The outer half of a folding drone arm joins the hinge to the motor. Measure along its axis from the hinge: a socket of 38.3 mm bore holds it from 17 to 49 mm, bonded, with a rivet above and below at 34 mm. At the far end, 259 mm, a motor mount plugs in with a spigot 35.34 mm in diameter and 32 mm long. Three M4 screws enter that spigot 24 mm from the tube's end, from both sides and from below. The rotor lifts up to 125 N at about 325 mm and reacts 3.9 N m about its upright shaft. A power cable with plugs needing a 19 mm passage runs through. The motor unit must come out for repair and go back without play. Make 400 a year for outdoor use.

Loads are light here. At the socket's mouth the moment is 125 N × 276 mm = 34.5 N m. In a 38 × 1.5 mm tube that is 23 MPa, and the motor moves less than half a millimetre. 6061-T6 is ample and costs less than a stronger alloy.

The fit at the motor end matters more. Drawn tube strays by about 0.15 mm, too much for a spigot that must not rock under a spinning propeller. I bore the last 33 mm to 35.4 mm, which leaves a 1.3 mm wall and 0.06 mm of play on the spigot, until the lower screw draws it against the bore. The hinge end needs no boring, because adhesive fills its gap.

The tube is sawn to 242 mm, bored on the lathe, drilled in a jig and anodised. It has 4.1 mm holes for the rivets and three 4.5 mm holes for the mount's screws. The top is left undrilled at the motor end.

The part in CadQuery (millimetres):

```python
"""Outer tube."""

import cadquery as cq

M4_CLEAR = 4.5
RIVET_HOLE = 4.1
ARM_D = 38
ARM_WALL = 1.5
TUBE_END = 259  # from the hinge, along the outer tube
TONGUE_L = 17
TONGUE_RIVET = 34
SPIGOT_BORE = 35.4
SPIGOT_L = 32
SPIGOT_SCREW = 24
SPIGOT_ANGLES = (90, 180, 270)

outer = (
    cq.Workplane("YZ", origin=(TONGUE_L, 0, 0))
    .circle(ARM_D / 2)
    .circle(ARM_D / 2 - ARM_WALL)
    .extrude(TUBE_END - TONGUE_L)
)

spigot_bore = (
    cq.Workplane("YZ", origin=(TUBE_END - SPIGOT_L - 1, 0, 0))
    .circle(SPIGOT_BORE / 2)
    .extrude(SPIGOT_L + 1)
)
outer = outer.cut(spigot_bore)

rivet_hole = (
    cq.Workplane("XY", origin=(TONGUE_RIVET, 0, 0))
    .circle(RIVET_HOLE / 2)
    .extrude(ARM_D, both=True)
)
outer = outer.cut(rivet_hole)

screw_hole = (
    cq.Workplane("XY", origin=(TUBE_END - SPIGOT_SCREW, 0, 0))
    .circle(M4_CLEAR / 2)
    .extrude(ARM_D)
)
for angle in SPIGOT_ANGLES:
    outer = outer.cut(screw_hole.rotate((0, 0, 0), (1, 0, 0), angle))

result = outer
```
